A hand control for a stair climber has an extruded case, open at both ends. This part closes the end where the cable comes in.

1. Case: 100 x 32 mm outside, with corners of radius 10 mm.
2. Screw ports on the long centre line, 44 mm to each side of the middle. They take 2.9 mm tapping screws, which also hold a rubber bumper over this part.
3. The bumper's window is 76 x 20 mm.
4. The cable enters through a gland with a thread M8 x 0.75, 6 mm long, placed 2 mm above the middle. It goes in from outside once this part is on the case, so nobody can hold a nut behind it. A circuit board lies inside, with its upper face 8.9 mm below the gland's middle.
5. A tug of 50 N on the cable must not loosen it.
6. Rain and handling. 400 a year.

With no way to hold a nut, the gland has to screw into the part itself. That asks for metal. I use 2 mm sheet of 5052, cut by laser and anodised.

At a pitch of 0.75 mm, 2 mm of thickness holds 2.7 turns of thread. For a tug of 50 N on an 8 mm thread that is plenty, and the gland's shoulder clamps on the outer face. A coarser thread would leave too few turns in a sheet this thin.

The outline repeats the case, 100 x 32 mm with 10 mm corners, so the bumper slips over both without a step. Two holes of 3.2 mm pass the screws at 44 mm from the middle.

The gland's hole is drilled to tapping size after the outline is cut, then threaded. The plate stays flat, and no bend or insert is needed.

The part in build123d (millimetres):

```python
"""Pod front."""

from build123d import *

POD_W = 100
POD_H = 32
POD_R = 10
POD_PORT = 44
POD_END_T = 2
POD_GLAND_UP = 2
cable = True

with BuildPart() as end:
    with BuildSketch():
        RectangleRounded(POD_W, POD_H, POD_R)
        with GridLocations(2 * POD_PORT, 0, 2, 1):
            Circle(3.2 / 2, mode=Mode.SUBTRACT)
        if cable:
            with Locations((0, POD_GLAND_UP)):
                Circle(8 / 2, mode=Mode.SUBTRACT)  # M8 x 0.75 for the gland
    extrude(amount=POD_END_T)

result = end.part
```
